Along the right side of a rental sweeper runs a dark glossy field that can be lettered for the hirer and replaced when scraped. Design that field as a part laid on the flat aluminium flank.

- Datum: y aft from the machine's front face, z up from the ground. The flank leans in by 53 mm over 455 mm of height.
- Flank: y 112 to 1,505, z 450 to 905.
- At the front it meets a corner pane whose edge runs from (y, z) = (112, 542) to (118, 905).
- M5 threads in the flank at (y, z) = (1,215, 855), (808, 711), (933, 495). Each screw clamps a steel sleeve 10 mm across, with a 16 mm flange whose underside is 3.2 mm off the flank. Acrylic foam tape also joins the pane to the flank.
- No load but wind, washing and scrapes.
- Sun heats the surface to 60 °C; assembly is at 20 °C.
- 200 a year.

Size and heat decide this part. It is about 1.39 m long, and acrylic grows some 47 millionths per degree more than the aluminium under it. Between the two screws furthest apart, 459 mm, 40 degrees make 0.86 mm. I therefore cut 12 mm holes for the 10 mm sleeves, which gives 1 mm all round at each screw. The 16 mm flanges still cover the holes.

The sheet is 3 mm black acrylic. The screws hold only its middle, and the 693 mm ahead of the front one would flap in the wind, so the foam tape must hold the sheet along its edges. Flanges 3.2 mm off the flank leave no room for that tape, and would pinch the pane. Tape 1.1 mm thick can shear by the 1.3 mm that each end grows, and cast 3 mm sheet may measure 3.7 mm, which makes 4.8 mm together. I therefore ask the sleeves' designer to lengthen this pane's three by 1.8 mm, which puts the flanges 5 mm off the flank, with screws 2 mm longer. Without them the pane can't be fitted on its tape. A wire cuts the tape when the pane is replaced. The colour goes right through, so a scrape doesn't show bare metal.

A laser cuts the outline with no tool, so curves cost nothing extra. The front edge follows the corner pane from z 542 up, 3 mm behind it. If the two touched, there would be no room for heat: the 693 mm from the front screw to this edge grow 1.3 mm, and the hole's play can add 1 mm. The panes would press on each other and could buckle or crack. The 3 mm take up these 2.3 mm, and show as a narrow line of the flank. The top edge sags to z 862 at mid-length. The lower edge runs level to y 657, then dips to z 460 and rises to z 585 at the rear.

The model, in CadQuery:

```python
"""Right flank pane."""

import math

import cadquery as cq

PANE = 3
SLEEVE_D = 10
PANE_HOLE = SLEEVE_D + 2  # room for the acrylic to grow
PANE_GAP = 3  # behind the corner pane: room for 1.3 of growth and 1 of play in the hole
HALF, BELT_Z = 500, 450  # BELT_Z: the level seam
CORNER_Y = 110
EAVE_X, EAVE_Y, EAVE_Z = 447, 118, 905
TAIL_Y = 1505
PANE_Z, PANE_STEP_Y, PANE_DIP, PANE_REAR_Z, PANE_SAG_Z = 542, 657, (1038, 460), 585, 862

RISE, LEAN = EAVE_Z - BELT_Z, HALF - EAVE_X
FLANK = cq.Plane(origin=(HALF, CORNER_Y, BELT_Z), xDir=(0, 1, 0), normal=(RISE, 0, LEAN))
PANE_SEATS = [(1215, 855), (808, 711), (933, 495)]  # y, z


def spot(y, z):
    """The point of the flank at this y and z, in the flank's own coordinates."""
    return y - CORNER_Y, (z - BELT_Z) * math.hypot(RISE, LEAN) / RISE


def front(z):
    """The pane's front edge at this height, a gap behind the corner seam."""
    return spot(CORNER_Y + (EAVE_Y - CORNER_Y) * (z - BELT_Z) / RISE + PANE_GAP, z)


def make_left_flank_pane():
    return (
        cq.Workplane(FLANK)
        .moveTo(*front(EAVE_Z - 3))
        .threePointArc(spot((EAVE_Y + TAIL_Y) / 2, PANE_SAG_Z), spot(TAIL_Y - 3, EAVE_Z - 3))
        .lineTo(*spot(TAIL_Y - 3, PANE_REAR_Z))
        .threePointArc(spot(*PANE_DIP), spot(PANE_STEP_Y, PANE_Z))
        .lineTo(*front(PANE_Z))
        .close()
        .pushPoints([spot(y, z) for y, z in PANE_SEATS])
        .circle(PANE_HOLE / 2)
        .extrude(PANE)
    )


result = make_left_flank_pane().mirror("YZ")
```
